A round fume duct hangs in front of a rail on the back wall of a machine hood. Two of these carry it.

- Datum: the duct's axis; x runs towards the wall, y up.
- Duct: 280 mm outside, 1.5 mm steel sheet, about 33 kg with its ends and outlet.
- Intakes: 24 mm holes along the duct's lowest line, every 64 mm from its mid-length.
- Places of the stays: 1,150 mm to each side of the duct's mid-length.
- Rail: a steel tube, top face at y = -220, from x = 170 to 220.
- Wall sheet: begins at x = 220.
- The space in front of and over the duct should stay free.
- Load: 190 N on the stay at the outlet's end, since the outlet pipe overhangs it, and 135 N on the other, acting down through the duct's axis.
- Warm, dusty air. Never taken apart.
- 40 a year.

The duct hangs in front of its support, so each stay is a small cantilever with a cradle.

- **Shape:** one flat plate, 6 mm thick. A foot 46 mm wide stands on the rail, and an arm reaches under the duct to 20 mm short of its lowest line. It ends 20 mm below the duct's axis, so nothing stands above or in front.
- **Cradle:** a 140 mm radius over about a fifth of the duct. The weld is spread along the thin sheet and doesn't pull at one spot. At 1,150 mm each stay meets an intake hole, whose middle is at 1,152 mm. An arm that reached the duct's lowest line would have no sheet to weld to on its last 12 mm, and would cover part of the hole. Stopping 20 mm short leaves the hole open, with 8 mm of sheet between it and the weld. The duct's weight then acts 20 mm in front of the arm's tip: 190 N x 20 mm = 3.8 N m, or 23 N of pull at the cradle's upper end, 168 mm away. That is little for the weld, but the duct must be propped until it is welded.
- **Strength:** 190 N x 193 mm = 37 N m about the foot's middle, on the stay at the outlet's end. On the 46 x 6 mm foot that is 37,000 / 2,116 = 17 MPa, low for S235.
- **Clearance:** the back edge stops 4 mm short of the wall sheet.
- **Process:** laser-cut, which gives a true cradle curve at no extra cost. It needs no bend; it is welded to rail and duct, then painted.

The model, in FreeCAD:

```python
"""Duct stay. Stands on the hood's middle rail and cradles the duct; x runs toward the back wall."""

import FreeCAD as App
import Part
from FreeCAD import Vector

HOOD_TUBE = (50, 50, 2)
HOOD_RAIL_Z = 1060
DUCT = (280, 1.5)
DUCT_Z = 1305
DUCT_OFF = 220
TUBE = HOOD_TUBE[0]
DUCT_STAY_T, DUCT_STAY_FOOT = 6, HOOD_RAIL_Z + TUBE / 2 - DUCT_Z
DUCT_STAY_TIP = 20  # from the duct's lowest line, clear of the 24 mm intake hole there

z = -DUCT_STAY_T / 2
outline = Part.makePolygon([
    Vector(DUCT_OFF - TUBE, DUCT_STAY_FOOT, z),
    Vector(DUCT_OFF - 4, DUCT_STAY_FOOT, z),
    Vector(DUCT_OFF - 4, -20, z),
    Vector(DUCT_STAY_TIP, -20, z),
    Vector(DUCT_STAY_TIP, -DUCT[0] / 2 - 25, z),
    Vector(DUCT_OFF - TUBE, DUCT_STAY_FOOT, z),
])
stay = Part.Face(outline).extrude(Vector(0, 0, DUCT_STAY_T))
stay = stay.cut(Part.makeCylinder(DUCT[0] / 2, DUCT_STAY_T + 2, Vector(0, 0, z - 1)))

result = stay
Part.show(result)
```
